The vertical slide of a gear hobbing machine carries three inductive switches past a fixed upright rod of 14 mm diameter, and a dog near each end of the rod must trip the switch for its own direction. The switch faces lie 19 mm from the rod's axis, sense at up to 3 mm and are 16 mm wide; the middle one, which ends the feed, is in line with the rod and must not respond, while the two for the ends of travel stand 22 mm to either side of it. Fitters set the dogs by hand from the side away from the switches, among chips and oil; 120 dogs a year are needed.

The dog must reach one switch and miss its neighbour. Its nose is 14 mm wide, centred 22 mm from the rod, and comes out to 18 mm, so it passes its switch at 1 mm. In front of the middle switch the body stops at 11 mm, which leaves nearly 8 mm, well beyond the 3 mm range.

The profile is the same through its 24 mm thickness, and the clamping hole lies at mid-height. Turned over, the dog therefore puts its nose on the other outer track, and one part serves both ends of the rod.

The bore is 14.1 mm, so it slides along the rod by hand. An M6 hole from the back, with 8 mm of thread, takes a set screw that a fitter reaches from his own side.

Steel gives the inductive switch its full range; aluminium would shorten it. The outline is milled from C45 bar with 4 mm corner radii, then bored, drilled and tapped.

CAD program (OpenSCAD, mm):

```openscad
// Limit dog.

$fn = 96;

TRIP_TRACK = 22;  // bottom, end of feed and top each have a switch on a track of their own
DOG_REACH = 18;

nose_width = 14;
near = TRIP_TRACK - nose_width / 2;
far = TRIP_TRACK + nose_width / 2;

back = -15;
thickness = 24;
corner_r = 4;
rod_bore_d = 14.1;
screw_bore_d = 6;
eps = 0.01;

// Rounds the outer and the inner corners of an outline.
module rounded(r) {
    offset(r = r) offset(delta = -r)
        offset(r = -r) offset(delta = r)
            children();
}

// Its nose lies on an outer track; turned over, it lies on the other.
module limit_dog() {
    difference() {
        linear_extrude(height = thickness, center = true)
            rounded(corner_r)
                polygon([
                    [-14, back], [far, back], [far, DOG_REACH],
                    [near, DOG_REACH], [near - 7, 11], [-14, 11]
                ]);

        cylinder(d = rod_bore_d, h = thickness + 2 * eps, center = true);

        rotate([90, 0, 0])
            cylinder(d = screw_bore_d, h = -back + eps);
    }
}

limit_dog();
```
